Between a hardened 7 mm shaft and the 8.6 mm bore of a steel clamp goes a lining on which the joint slips at 3.4 N m when a prosthetic wrist is overloaded. The clamp's bore is 12.2 mm long. Measured from one end of it, two 2 mm pins fixed in the clamp stand at 5.2 mm, 2.9 mm to either side of the axis, and end 1.6 mm above it; a 1.8 mm cable leaves the shaft upward at 6.2 mm. To make room for pins and cable, the shaft is cut away from 2.6 to 7.4 mm, down to 0.7 mm below its axis; the pins stop it there after 39 degrees of slip either way. The lining has to stay with the clamp, close with it, and slip on the shaft only. Yearly need: 300.

Bronze on hardened steel slips without seizing, so this is phosphor bronze, turned and reamed to 7 mm, with the 0.8 mm wall that the two neighbours leave. It fills the whole 12.2 mm, to spread the pressure.

A closed ring would resist the clamp, so a 1.6 mm slit runs along its top. A notch 4 mm wide, from 3.7 to 7.7 mm, clears both pins and the cable. Its floor lies 1.4 mm above the axis, 0.2 mm under the pins' ends: after a few degrees the floor meets a pin, and the lining is taken along with the clamp. Notch and slit are milled after turning.

The part in build123d (millimetres):

```python
"""Clamp bush. The slip clamp's bronze lining, slit to close with the steel clamp, here called the bracket. The stop pins stand in its notch and take it along, so that it slips on the hardened shaft.
Y runs along the shaft's axis and Z up from it; the end from which the brief measures lies at y = -6.4."""

import math
from build123d import *

X = Vector(1, 0, 0)
Y = Vector(0, 1, 0)


def sleeve(bore, outside, start, end, edge=0.15):
    """The profile of a plain ring."""
    return [(bore, start), (outside, start, edge), (outside, end, edge), (bore, end)]


MAGNET = (7.2, 11, 2)
SHAFT_D = 7
BRACKET_Y = (-8.2, 5.8)
MAGNET_Y = BRACKET_Y[0] - 0.2
LINING_D = 8.6
LINING_SLIT = 1.6
LINING_NOTCH = (-2.7, 1.3)
LINING_FLOOR = 1.4
CLAMP_BUSH = sleeve(SHAFT_D, LINING_D, MAGNET_Y + MAGNET[2], BRACKET_Y[1], 0.2)


def chamfered(profile):
    """A turned profile's corners (diameter, place), with the chamfers that a third number asks for."""
    out = []
    for before, (d, z, *size), after in zip([profile[-1], *profile], profile, [*profile[1:], profile[0]]):
        for other in (before, after) if size else ():
            run = math.hypot((other[0] - d) / 2, other[1] - z)
            out.append((d + (other[0] - d) * size[0] / run, z + (other[1] - z) * size[0] / run))
        out += [] if size else [(d, z)]
    return out


def turned(profile, axis=Axis.Y):
    """Revolves a profile in the part being built."""
    side = Y if axis == Axis.X else X
    revolve(Face(Wire.make_polygon([side * d / 2 + axis.direction * z for d, z in chamfered(profile)])), axis)


def cut_notch(span, floor):
    """Cuts away what lies above the floor, over that span of a piece along Y."""
    with Locations((0, sum(span) / 2, floor)):
        Box(20, span[1] - span[0], 10, align=(Align.CENTER, Align.CENTER, Align.MIN), mode=Mode.SUBTRACT)


with BuildPart() as bush:
    turned(CLAMP_BUSH)
    cut_notch(LINING_NOTCH, LINING_FLOOR)
    Box(LINING_SLIT, 20, LINING_D, align=(Align.CENTER, Align.CENTER, Align.MIN), mode=Mode.SUBTRACT)

result = bush.part
```
